We need a hook for the end of a stand's arm. A stabiliser's handlebar is laid in two of these while its camera is balanced, and it must not roll out when knocked.

Take the centre of the arm's end fitting, at its rear shoulder, as datum. The arm slopes 7 degrees down toward the front. Under the fitting is a flat, 10.5 mm below the axis, 28 mm long and 13.5 mm wide, with M4 threads 8.5 mm deep at 7 and 20 mm from the datum.

The handlebar is 25 mm across and level. Its axis lies 52 mm ahead of the datum, measured level, and 3 mm below it. The arm points 26 degrees off square to the bar. Each hook carries 40 N. The bar is lifted in and out from above. 6,000 a year.

The bar should rest on a level face although the arm slopes, and be lifted out rather than rolled out.

The hook is a bent strip, 12 mm wide and 5 mm thick, milled in 6061-T6 as one side profile. It runs in line with the arm's flat for 41 mm and then turns level for 28 mm. The bar rests about 12 mm past that knee. The front then rises at 55 degrees to 21 mm above the seat, well past the bar's middle.

The load pulls the hook away from the flat, so it hangs on the front screw, 34 mm behind the bar. At that 4.5 mm hole the section modulus is 7.5 × 5² / 6 = 31 mm³, and 40 × 34 / 31 gives 44 MPa. That is low for this alloy.

Inside corners have a 5.2 mm radius for the cutter. Tumbling takes the edges off before anodising, since the bar lies on them.

CAD program (build123d, mm):

```python
"""Hook. z along the sloping arm; the seat under the handlebar is level."""

import math
from build123d import *

BAR_Z = 430  # the handlebar's axis over the floor
CLEAR = {2: 2.4, 2.5: 2.9, 3: 3.4, 4: 4.5, 5: 5.5}
REST_Z, REST_SLOPE, REST_L = BAR_Z + 31, 7, 195
REST_SOCKET_SOLID = 35
REST_PLUG_FLAT = -10.5
HOOK_W, HOOK_T, HOOK_SEAT, HOOK_RISE, HOOK_ANGLE = 12, 5, 28, 26, 55
HOOK_SCREWS = (7, 20)
BAR_D = 25
STAND = (Align.CENTER, Align.CENTER, Align.MIN)
X = Vector(1, 0, 0)


def polar(r, angle, z=0):
    return Vector(r * math.cos(math.radians(angle)), r * math.sin(math.radians(angle)), z)


def outline(*corners):
    """A face through (u, v) corners; a third figure rounds that corner."""
    clockwise = sum(a[0] * b[1] - a[1] * b[0] for a, b in zip(corners, corners[1:] + corners[:1])) < 0
    with BuildSketch() as face:
        Polygon(*[c[:2] for c in corners[:: -1 if clockwise else 1]], align=None)
        for u, v, *radius in corners:
            if radius:
                fillet(face.vertices().sort_by_distance((u, v, 0))[0], radius[0])
    return face.sketch.face()


def boss(points, way, d, height, taper=0, mode=Mode.ADD):
    with Locations(*[Plane(Vector(p), z_dir=way) for p in points]):
        if taper:
            Cone(d / 2, d / 2 - height * math.tan(math.radians(taper)), height, align=STAND, mode=mode)
        else:
            Cylinder(d / 2, height, align=STAND, mode=mode)


def drilled(points, way, d, depth, taper=0):
    """Holes from points on a face, along way."""
    boss(points, way, d, depth, taper, Mode.SUBTRACT)


slope, back = math.radians(REST_SLOPE), REST_PLUG_FLAT - HOOK_T
knee = Vector((REST_Z + REST_PLUG_FLAT * math.cos(slope) - BAR_Z + BAR_D / 2) / math.sin(slope) - REST_SOCKET_SOLID - REST_L, REST_PLUG_FLAT)
seat = knee + polar(HOOK_SEAT, REST_SLOPE)
tip = seat + polar(HOOK_RISE, REST_SLOPE + HOOK_ANGLE)
nose = tip + polar(HOOK_T, REST_SLOPE + HOOK_ANGLE - 90)
heel = seat + polar(HOOK_T / math.cos(math.radians(HOOK_ANGLE / 2)), REST_SLOPE + HOOK_ANGLE / 2 - 90)
with BuildPart() as piece:
    side = outline((0.5, REST_PLUG_FLAT), (knee.X, knee.Y, 5.2), (seat.X, seat.Y, 5.2), (tip.X, tip.Y, 2), (nose.X, nose.Y, 2), (heel.X, heel.Y, 10), (knee.X + HOOK_T * math.tan(slope / 2), back, 10), (0.5, back, 2))
    extrude(Plane.ZX * side, HOOK_W / 2, both=True)
    drilled([(back, 0, s) for s in HOOK_SCREWS], X, CLEAR[4], HOOK_T)

result = piece.part
```
